Under the piston of an air damper lies a soft flap that acts as a check valve. The part I need from you holds it by the middle, limits how far it opens, and centres the piston on its rod.

Let the piston's underside be z = 0. It has a pilot bore 7 mm across and 2 mm deep, and four 2.5 mm air ports at 6.5 mm radius. The flap is a silicone disc, 18 mm across and 0.5 mm thick, with a 7 mm hole. It should be pinched lightly, never crushed, and open about 20°.

The rod, 4.95 mm across, ends at z = -1.4, and an M3 screw runs down the axis into it. At the end of the stroke a rubber bumper pushes up at z = -3.4 with 20 N. Stay inside 24 mm diameter. The air is damp. Five a year.

The flap's grip must not depend on how hard the screw is tightened. So a 6.94 mm spigot stands 2.4 mm above the guard's top: 2 mm fills the piston's pilot bore, and 0.4 mm is left for the 0.5 mm flap. Metal meets metal, and the silicone is squeezed by a fifth.

The flap is held on a 9 mm land, just inside the ports. From there a cone falls 1.5 mm over 3.5 mm, or 23°, which backs the flap at its opened angle. The rim is 16 mm across and 1.5 mm thick.

Underneath, a socket 5 mm across and 2 mm deep takes the rod's end, so rod and piston share one axis. The flat underside, 3 mm below the land, meets the bumper. All of it is round, so it is turned from 6061 and anodised against the damp.

The model, in CadQuery:

```python
"""Valve guard. Centres the piston on the rod, holds the flap by its middle and limits its lift. Its origin is on its underside, 3.4 mm below the piston's."""

import cadquery as cq

M3_CLEAR = 3.4
SMALL_LEAD_IN = 0.3
GUIDE_BORE = 5
FLAP_CLAMPED = 0.4
GUARD_D, GUARD_HEIGHT, GUARD_RIM, GUARD_LAND_D, GUARD_SOCKET = 16, 3, 1.5, 9, 2
PILOT_BORE, PILOT_DEPTH = 7, 2  # the guard's spigot centres the piston on the rod
GUARD_SPIGOT_D, GUARD_SPIGOT = PILOT_BORE - 0.06, FLAP_CLAMPED + PILOT_DEPTH

spigot = (
    cq.Workplane("XY")
    .circle(GUARD_SPIGOT_D / 2)
    .extrude(GUARD_HEIGHT + GUARD_SPIGOT)
    .faces(">Z")
    .edges()
    .chamfer(SMALL_LEAD_IN)
)

guard = (
    cq.Workplane("XZ")
    .polyline(
        [
            (0, 0),
            (GUARD_D / 2, 0),
            (GUARD_D / 2, GUARD_RIM),
            (GUARD_LAND_D / 2, GUARD_HEIGHT),
            (0, GUARD_HEIGHT),
        ]
    )
    .close()
    .revolve(360, (0, 0, 0), (0, 1, 0))
    .union(spigot)
    .faces("<Z")
    .workplane(origin=(0, 0, 0))
    .cskHole(GUIDE_BORE, GUIDE_BORE + 2 * SMALL_LEAD_IN, 90, depth=GUARD_SOCKET)
    .faces("<Z")
    .workplane(origin=(0, 0, 0))
    .hole(M3_CLEAR)
)

result = guard
```
